Two parallel steel plates reach out from a fixture's bar to hold exhaust pipes. At their far tips they can lean sideways, and this part has to stop that.

- The plates are 12 mm thick, with 138 mm between their facing sides.
- At the tip, each offers a strip of its face about 120 mm high to join to.
- A clamp on one plate pushes with 300 N, 12 mm beside that plate's middle, and so twists it by 3.6 N m.
- The joint is permanent. It must survive weld spatter and heat.
- 100 a year.

With both tips joined, the two plates and this piece form a frame, and neither plate can lean without bending the other. A flat piece of S235 welded in between is enough; it is laser-cut and needs no holes or bends.

Its length is the gap itself, 138 mm, so it also spaces the plates while they are welded. It is 80 mm high on a strip of about 120 mm, which leaves space at both ends for the weld to run out. That height is what resists the twist.

The thickness is 12 mm, the same as the plates, so the fillet welds join equal sections. The 3.6 N m over an 80 × 12 section is under 2 MPa even when it bends the piece flat-wise. Stiffness and a sound weld decide the size here, not strength.

CAD program (OpenSCAD, mm):

```openscad
// Saddle tie.

$fn = 96;

PLATE = 12;
OUTLET_SPACING = 150;
SADDLE_TIE = 80;

translate([-(OUTLET_SPACING - PLATE) / 2, -SADDLE_TIE / 2, 0])
    cube([OUTLET_SPACING - PLATE, SADDLE_TIE, PLATE]);
```
